This arm carries the right hip unit of a wearable support frame and slides sideways to set hip width: 20 mm in three settings. Quantity: 200 a year.

Datum: on the lumbar plate's rear face, midway across it and 28 mm above its lower edge; x to the wearer's right, y forward, z up. Positions are for the narrowest setting.
- A block behind the plate guides the arm in a channel 20.4 high and 6.8 deep, from x 33 to 103.
- A latch tooth, 5 wide, enters from behind at x 68, z −0.5 to 3.5, swinging about a pivot at z −11.
- A 20 mm round boss on the datum axis ends the inward travel. The block must end the outward travel.
- The hip unit's inner face is at x 176. Its M5 screws are at (y 134, z 14) and (y 110, z 3).
- A pad on the wearer's side has its outer face from (x 109, y 6) to (144, 39).

The hip unit twists the arm with up to 23 N m about x. Sweat and dust are normal.

One strip of plate can slide behind the back and then turn forward along the hip, so I laser-cut 6.35 mm plate and bend it twice. Between block and bend the 23 N m twists a section of 20 × 6.35: 23,000 / (0.27 × 20 × 6.35²) = 106 MPa. That is comfortable in 7075-T6. This alloy cracks in tight bends: at this thickness handbooks ask for an inner radius of about eight times the thickness, so both bends have 51 mm. At 38 mm, six times, they may crack. The first bend starts at x 103.7, just outside the channel, and the arm clears the pad on the wearer's side by 6 mm.

The strip climbs 16 mm on its way forward. The climb lies on the straight between the bends, so both bends cross parallel edges.

At the end it widens to a pad 44 high. The two tapped M5 holes are 26 mm apart and share the twist at about 870 N each.

Three windows, 5.4 × 6.8 at 10 mm pitch, take the latch tooth; their height leaves it room to swing. A lug 26 high at the inner end cannot enter the channel, and so ends the outward travel.

CAD program (FreeCAD, mm):

```python
"""Right side arm."""

import math
import FreeCAD as App
import Part
from FreeCAD import Vector

PLATE = 6.35
BLOCK_L, BLOCK_H, BLOCK_POINT, BLOCK_TIP = 76, 50, 9, 6
CHANNEL_PLAY = 0.4
WINDOW, WINDOW_AT, WIDTH_STEP = (5.4, 6.8), 2.2, 10  # latch windows
BAR_GAP = 0.15  # the arm stands off the lumbar plate
HIP_BLOCK_X, HIP_TRAVEL = 68, 20
SIDE_ARM_H, SIDE_ARM_RISE, SIDE_ARM_R = 20, 16, 51  # inner bend radius: eight times the plate, or 7075-T6 may crack
SIDE_ARM_KNEE, SIDE_ARM_TURN, SIDE_ARM_END = 141, 80, 146
BOSS_D = 20
HIP_AT = (176, 125, -140)
HIP_ARM_SCREWS = [(9, 154), (-15, 143)]


def sin(angle):
    return math.sin(math.radians(angle))


def cos(angle):
    return math.cos(math.radians(angle))


def polar(radius, angle, about=(0, 0)):
    return (about[0] + radius * cos(angle), about[1] + radius * sin(angle))


def settings(span, step):
    return range(span[0], span[1] + 1, step)


BLOCK_MOUTH = BLOCK_L / 2 - BLOCK_POINT * (SIDE_ARM_H + CHANNEL_PLAY - BLOCK_TIP) / (BLOCK_H - BLOCK_TIP)


def outline(corners):
    """A polygon face; a corner's third number is its own radius."""
    edges, spans = [], []
    for before, corner, after in zip([corners[-1], *corners[:-1]], corners, [*corners[1:], corners[0]]):
        point = Vector(corner[0], corner[1], 0)
        if len(corner) == 2:
            spans.append((point, None, point))
            continue
        r = corner[2]
        back = (Vector(before[0], before[1], 0) - point).normalize()
        ahead = (Vector(after[0], after[1], 0) - point).normalize()
        half = back.getAngle(ahead) / 2
        middle = point + (back + ahead).normalize() * (r / math.sin(half) - r)
        spans.append((point + back * (r / math.tan(half)), middle, point + ahead * (r / math.tan(half))))
    last = spans[-1][2]
    for start, middle, end in spans:
        edges.append(Part.LineSegment(last, start).toShape())
        if middle is not None:
            edges.append(Part.Arc(start, middle, end).toShape())
        last = end
    return Part.Face(Part.Wire(edges))


def station(corner, run, heading):
    """The flat's axes at that distance from a corner of the route; z points to the right of the heading."""
    turn = App.Rotation(Vector(0, 0, 1), heading) * App.Rotation(Vector(1, 0, 0), 90)
    return App.Placement(Vector(*polar(run, heading, corner), 0), turn)


def straight(corners, place):
    """A flat stretch of the arm."""
    plate = outline(corners).extrude(Vector(0, 0, PLATE))
    plate.translate(Vector(0, 0, -PLATE / 2))
    return plate.transformed(place.toMatrix())


def bend(low, high, radius, turn, place):
    """A stretch of the arm that turns to the left."""
    t = PLATE / 2
    section = Part.Face(Part.makePolygon([Vector(0, low, -t), Vector(0, high, -t), Vector(0, high, t), Vector(0, low, t), Vector(0, low, -t)]))
    return section.revolve(Vector(0, 0, -radius), Vector(0, 1, 0), turn).transformed(place.toMatrix())


SIDE_ARM_Y, SIDE_ARM_X = -BAR_GAP - PLATE / 2, HIP_AT[0] - PLATE / 2
SIDE_ARM_START = BOSS_D / 2 + 0.05


def make_right_side_arm():
    start, knee, corner = (SIDE_ARM_START, SIDE_ARM_Y), (SIDE_ARM_KNEE, SIDE_ARM_Y), (SIDE_ARM_X, SIDE_ARM_TURN)
    heading = math.degrees(math.atan2(corner[1] - knee[1], corner[0] - knee[0]))
    radius = SIDE_ARM_R + PLATE / 2
    knee_cut = radius * math.tan(math.radians(heading / 2))
    corner_cut = radius * math.tan(math.radians((90 - heading) / 2))

    bar = SIDE_ARM_KNEE - SIDE_ARM_START - knee_cut
    climb = math.dist(knee, corner) - knee_cut - corner_cut
    end = SIDE_ARM_END - SIDE_ARM_TURN - corner_cut
    lug, h = HIP_BLOCK_X - BLOCK_MOUTH - HIP_TRAVEL - SIDE_ARM_START - 0.05, SIDE_ARM_H / 2
    low, high = SIDE_ARM_RISE - h, SIDE_ARM_RISE + h

    arm = straight([(0, -h - 3, 1), (lug, -h - 3), (lug, -h), (bar, -h),
                    (bar, h), (lug, h), (lug, h + 3), (0, h + 3, 1)], station(start, 0, 0))
    arm = arm.multiFuse([
        bend(-h, h, radius, heading, station(knee, -knee_cut, 0)),
        straight([(0, -h), (1, -h), (climb - 1, low), (climb, low),
                  (climb, high), (climb - 1, high), (1, h), (0, h)], station(knee, knee_cut, heading)),
        bend(low, high, radius, 90 - heading, station(corner, -corner_cut, heading)),
        straight([(0, low), (4, low, 2), (16, -18, 5), (end, -18, 5),
                  (end, high, 5), (0, high)], station(corner, corner_cut, 90)),
    ]).removeSplitter()

    for k in settings((0, HIP_TRAVEL), WIDTH_STEP):
        at = Vector(HIP_BLOCK_X - k - WINDOW[0] / 2, SIDE_ARM_Y - PLATE / 2, WINDOW_AT - WINDOW[1] / 2)
        arm = arm.cut(Part.makeBox(WINDOW[0], PLATE, WINDOW[1], at))
    for y, z in HIP_ARM_SCREWS:
        at = Vector(HIP_AT[0] - PLATE, HIP_AT[1] + y, HIP_AT[2] + z)
        arm = arm.cut(Part.makeCylinder(5 / 2, PLATE, at, Vector(1, 0, 0)))
    return arm.removeSplitter()


result = make_right_side_arm()
Part.show(result)
```
